Three wires, two of 2.6 mm and one of 2.5 mm, run through a steel tube of 14 mm bore in a robot joint that turns a full turn each way. They are held at the far end about 110 mm away, with 3 mm of slack between, and this piece has to hold them at the near end, so that they twist only in between and never rub on the tube. The tube's mouth lies in a flat face, the wires arrive with plugs already fitted, and 3,000 pieces are needed a year.

Something soft must grip both tube and wires, so I mould a plug in silicone. Its body is 14.3 mm in diameter and 5 mm long, 0.3 mm over the bore, with a chamfer to start it. A 16 mm head, 1 mm thick, stops it at the flat face.

The plugs are on the wires, so nothing can be threaded. Each hole has a slit to the outside, and the wire is pressed in sideways. Once the body is in the tube, the tube's wall closes off the slits, so no wire can slip out. The holes are 0.3 mm smaller than their wires.

I set the holes close to the middle, at 2.3 mm radius. While the wires run straight, the outermost then reaches 3.6 mm, against the tube's 7 mm. It also keeps the twist cheap: a full turn takes up √(110² + 14.5²) - 110 = 1 mm of wire. About 1.6 mm of rubber is left between the holes.

The bung alone doesn't keep the wires off the tube. With 3 mm of slack a wire can bow by 2/π × √(110 × 3) = 11.6 mm, and even the 1 mm that a turn needs gives 6.7 mm, where only 3.4 mm is free. So before the bung goes in, a split braided sleeve of 8 mm bore, 100 mm long, is wrapped round the three wires between the holds, and takes the rub in their place. Straight, the wires fill 7.2 mm of it, and at about 10 mm outside it slides into the 14 mm tube with them. The bung then shuts it in. The 10 mm of wire left bare lies beside the holds, which keep it off the wall. The sleeve is bought by the metre and cut to length; the model doesn't have it, only the bung.

CAD program (CadQuery, mm):

```python
"""Heavy wire bung. A slit bung in the output flange and its tube: the harness twists only between it and the hold at the tube's far end, in a braided sleeve."""

import cadquery as cq

LEAD_IN = 0.5
EDGE = 0.3
BOARD_HOLE, WIRE_CIRCLE_R, GRIP_SQUEEZE, GRIP_LIP, BUNG_L = 12, 2.3, 0.3, 1, 5
tube_bore = 14
power_wire_d = 2.6
BUS_CABLE_D = 2.5


def wire_slit(wire, wire_d):
    """Where a wire of the harness lies in a cable tube: 0 and 1 are the 48 V pair, 2 is the bus cable."""
    return (
        cq.Workplane("XY")
        .center(WIRE_CIRCLE_R, 0)
        .circle((wire_d - GRIP_SQUEEZE) / 2)
        .extrude(BUNG_L, both=True)
        .moveTo(BOARD_HOLE / 2, 0)
        .rect(BOARD_HOLE, 0.6)
        .extrude(BUNG_L, both=True)
        .rotate((0, 0, 0), (0, 0, 1), 60 + 115 * wire)
    )


d, head = tube_bore + GRIP_SQUEEZE, tube_bore + 2 * GRIP_LIP
bung = (
    cq.Workplane("XZ")
    .polyline([
        (0, -GRIP_LIP),
        (head / 2 - EDGE, -GRIP_LIP),
        (head / 2, -GRIP_LIP + EDGE),
        (head / 2, 0),
        (d / 2, 0),
        (d / 2, BUNG_L - LEAD_IN),
        (d / 2 - LEAD_IN, BUNG_L),
        (0, BUNG_L),
    ])
    .close()
    .revolve(360, (0, 0), (0, 1))
)
for wire, wire_d in enumerate((power_wire_d, power_wire_d, BUS_CABLE_D)):
    bung = bung.cut(wire_slit(wire, wire_d))

result = bung
```
